- The pivot of a drone's folding arm; pulling it out frees the arm for repair.
- Datum: the outer face of the first cheek. Two cheeks, each 10 mm thick, span 76 mm overall and have 8 mm H7 bores.
- Between them the arm turns on two 8 mm bronze bushes. The gap from cheek to arm is 1 mm on each side.
- Full thrust presses 3.6 kN across the pin, half at each end.
- The arm turns 85 degrees, by hand.
- Rain, fertiliser and grit.
- Must come out with hand tools.
- 600 a year.

Fertiliser would rust plain steel into its bores, so the pin is turned from 303 stainless and passivated.

The diameter is 7.92 mm, for a loose running fit with 0.08 to 0.095 mm of play in the cheeks. In shear it sees 1800/49 = 37 MPa. Bending matters more. If the load gathers in the 4 mm on each side of the gap, the lever is 5 mm and the stress 1800 x 5/49 = 184 MPa. That is below the usual yield of about 240 MPa, but without much to spare.

A 12 mm head stops one end. At the other, a 7 mm groove starts 76.5 mm from the head and takes a push-on clip, which leaves 0.5 mm of end play. The groove lies outside the cheeks, where the pin carries no bending. The tip tapers slightly, to find the second bush and cheek.

CAD program (CadQuery, mm):

```python
"""Hinge pin."""

import cadquery as cq

PIVOT_D = 8
CHEEK_OUT = 38
PIN_HEAD_D, PIN_HEAD_T, PIN_TAIL, CLIP_D, CLIP_T = 12, 2.5, 4, 7, 0.9


def turned(*profile):
    """A solid of revolution about z from its corners (radius, z)."""
    return cq.Workplane("XZ").polyline(profile).close().revolve(360, (0, 0, 0), (0, 1, 0))


PIN_GROOVE = -2 * CHEEK_OUT - 0.5


def pin_profile():
    r, tip = PIVOT_D / 2 - 0.04, -2 * CHEEK_OUT - PIN_TAIL
    return [(r - 0.5, tip), (r, tip + 0.8), (r, 0), (PIN_HEAD_D / 2, 0), (PIN_HEAD_D / 2, PIN_HEAD_T - 0.5), (PIN_HEAD_D / 2 - 0.5, PIN_HEAD_T)]


pin = turned((0, PIN_HEAD_T), (0, pin_profile()[0][1]), *pin_profile())
pin = pin.cut(turned((CLIP_D / 2, PIN_GROOVE), (CLIP_D / 2, PIN_GROOVE - CLIP_T - 0.05), (PIVOT_D, PIN_GROOVE - CLIP_T - 0.05), (PIVOT_D, PIN_GROOVE)))

result = pin
```
